Front half of a robot's head cover, round a depth camera. 150 a year; painted white like the rest of the robot; no money for a mould.

Datum: the camera's centre line, where it crosses the joint with the rear half; x across, z up, distances forward of the joint.

- Rear half: outline at the joint 250 × 98 mm with 44 mm corners. Seven 2.9 mm tapping screws come from it at (0, 42.5), (±82, 42.5), (±118.5, 0) and (±67, −42.5).
- Camera: 90 × 25 mm with round ends; its lenses face forward, 49 mm ahead of the joint.
- The head's bracket has a flat face 24 mm ahead, with holes for 2.9 mm tapping screws at x = ±54, z = 0.
- A neck, 78 × 50 mm, enters from below up to z = −43. The head nods on it from 30° down to 10° up, about an axis at z = −31.
- Loads: its own weight and knocks.

For 150 a year I sinter it in PA12 and paint it: there is no tool, and screw posts can stand wherever they are needed.

The shell is 50 mm deep with a 2.5 mm wall. The front edge is rounded by 34 mm, as far as the camera allows: it leaves a flat band 30 mm high, and the camera's window takes 26 of it. The window is 91 × 26 mm, 0.5 mm larger all round than the camera, whose face stays 1 mm behind the shell's front.

Seven 10 mm posts reach the joint for the rear half's screws. Two 8 mm posts end 24 mm ahead of it, on the bracket. They carry the face by themselves, so the rear half can come off while the face stays on. All have 2.2 mm pilot holes, 10 mm deep, for tapping screws.

Below, an opening 83 mm wide runs 40 mm forward from the joint. The neck needs 25 mm of that; the rest is for nodding.

The part in OpenSCAD (millimetres):

```openscad
// Face shell, drawn where it sits on the robot: the brief's datum lies at (0, 0, 1301), z is up, and forward is -y.

$fn = 128;
eps = 0.01;

HEAD = [250, 98, 100];  // width, height, depth
HEAD_Z = 1301;
HEAD_CORNER = 44;
HEAD_EDGE = 34;
HEAD_WALL = 2.5;
HEAD_SCREWS = [[0, 42.5], [82, 42.5], [-82, 42.5], [118.5, 0], [-118.5, 0], [67, -42.5], [-67, -42.5]];
CAMERA = [90, 25, 25];
CAMERA_Y = -24;
NECK = [78, 50];
TILT_Z = 1270;
BRACKET_EARS = 54;

// A place in the head, looking to the rear.
module in_head(x, z, y = 0) {
    translate([x, y, HEAD_Z + z]) rotate([-90, 0, 0]) children();
}

module at_screws() {
    for (p = HEAD_SCREWS) in_head(p[0], p[1]) children();
}

module at_ears() {
    for (x = [BRACKET_EARS, -BRACKET_EARS]) in_head(x, 0, CAMERA_Y) children();
}

module rounded_rectangle(size, r) {
    offset(r = r) square([size[0] - 2 * r, size[1] - 2 * r], center = true);
}

// One corner of the head's front half, turned about its own axis; its open end lies at z = -back.
module head_corner(wall, back) {
    corner = HEAD_CORNER - wall;
    rotate_extrude()
        intersection() {
            rounded_rectangle([2 * corner, HEAD[2] - 2 * wall], HEAD_EDGE - wall);
            translate([0, -back]) square([corner + 1, HEAD[2]]);
        }
}

module head_body(wall = 0, back = 0) {
    dx = HEAD[0] / 2 - HEAD_CORNER;
    dz = HEAD[1] / 2 - HEAD_CORNER;
    hull()
        for (x = [-dx, dx], z = [-dz, dz])
            translate([x, 0, HEAD_Z + z]) rotate([90, 0, 0]) head_corner(wall, back);
}

// The hollow, less the posts for the screws and the bracket's ears.
module room() {
    difference() {
        head_body(HEAD_WALL, eps);
        at_screws() translate([0, 0, -HEAD[2]]) cylinder(r = 5, h = HEAD[2] + 1);
        at_ears() translate([0, 0, -HEAD[2]]) cylinder(r = 4, h = HEAD[2]);
    }
}

module screw_hole() {
    translate([0, 0, -10]) cylinder(r = 2.2 / 2, h = 10 + eps);
}

difference() {
    head_body();
    room();

    // the neck's opening
    translate([0, -3, TILT_Z - HEAD[1]])
        linear_extrude(height = HEAD[1])
            rounded_rectangle([NECK[0] + 5, NECK[1] + 24], 18);

    // the camera's slot
    in_head(0, 0)
        translate([0, 0, -HEAD[2]])
            linear_extrude(height = HEAD[2])
                hull()
                    for (s = [-1, 1])
                        translate([s * (CAMERA[0] - CAMERA[1]) / 2, 0]) circle(d = CAMERA[1] + 1);

    at_screws() screw_hole();
    at_ears() screw_hole();
}
```
